The pilot's radio receiver hangs under one arm of a camera aircraft, and 300 of these carriers are needed a year to hold it there.

Datum: the middle of a tube clamp on the arm, x along the arm, z up.
- The clamp's underside is at z = -15.5. Its two M3 screws pass down at (0, ±15.5) and end in locknuts below the part, 6.4 mm across corners and 4 mm high.
- The receiver is a box 48 × 30 × 18 mm, 30 g, held by double-sided tape on its top face. It occupies x = 5 to 53 and y = ±15.
- Its whip aerial, 7 mm thick at the foot, rises past the part at (31, 20).
- A hard landing adds a downward load of about 4 N at the receiver.
- Dry outdoor use.

The load is tiny, so I choose the lighter sheet: 1.9 mm phenolic laminate, drilled and routed. Even with 4 N acting 29 mm from the clamp, the section through the screw holes sees only about 6 MPa.

The plate is widest at the clamp, 41 mm, which leaves 3.3 mm of laminate outside each screw hole. It then narrows to 28 mm. That gives the tape a broad face but keeps the edge 2.5 mm from the foot of the aerial, which has to rise past it.

Along the arm it reaches x = 40. The receiver is thus backed over 35 of its 48 mm, and the last 13 mm hang free. The locknuts end 1.8 mm short of the receiver's case, so the box lies flat against the plate.

CAD program (OpenSCAD, mm):

```openscad
// Radio plate. Its underside is drawn at z = 0, which is z = -17.4 from the brief's datum; x and y are the same.

$fn = 96;

PLATE = 1.9;
HALF = 15.5;  // from a tube's axis to a plate, and to a clamp screw
M3 = 3.4;  // clearance hole
RADIO_BOX = [48, 30, 18];

// A closed outline from its half above the x axis.
function both_sides(points) = concat(
    points,
    [for (i = [len(points) - 1 : -1 : 0]) [points[i][0], -points[i][1]]]
);

// A polygon with round corners.
module rounded(corners, radius) {
    offset(r = -radius) offset(delta = radius)  // inner corners
        offset(r = radius) offset(delta = -radius)  // outer corners
            polygon(corners);
}

module holes(spots, d = M3) {
    for (spot = spots)
        translate(spot) circle(d = d);
}

linear_extrude(height = PLATE)
    difference() {
        rounded(both_sides([
            [RADIO_BOX[0] - 8, 14],
            [12, 14],
            [6, HALF + 5],
            [-6, HALF + 5],
            [-12, 14],
            [-18, 14]
        ]), 3);
        holes([[0, HALF], [0, -HALF]]);
    }
```
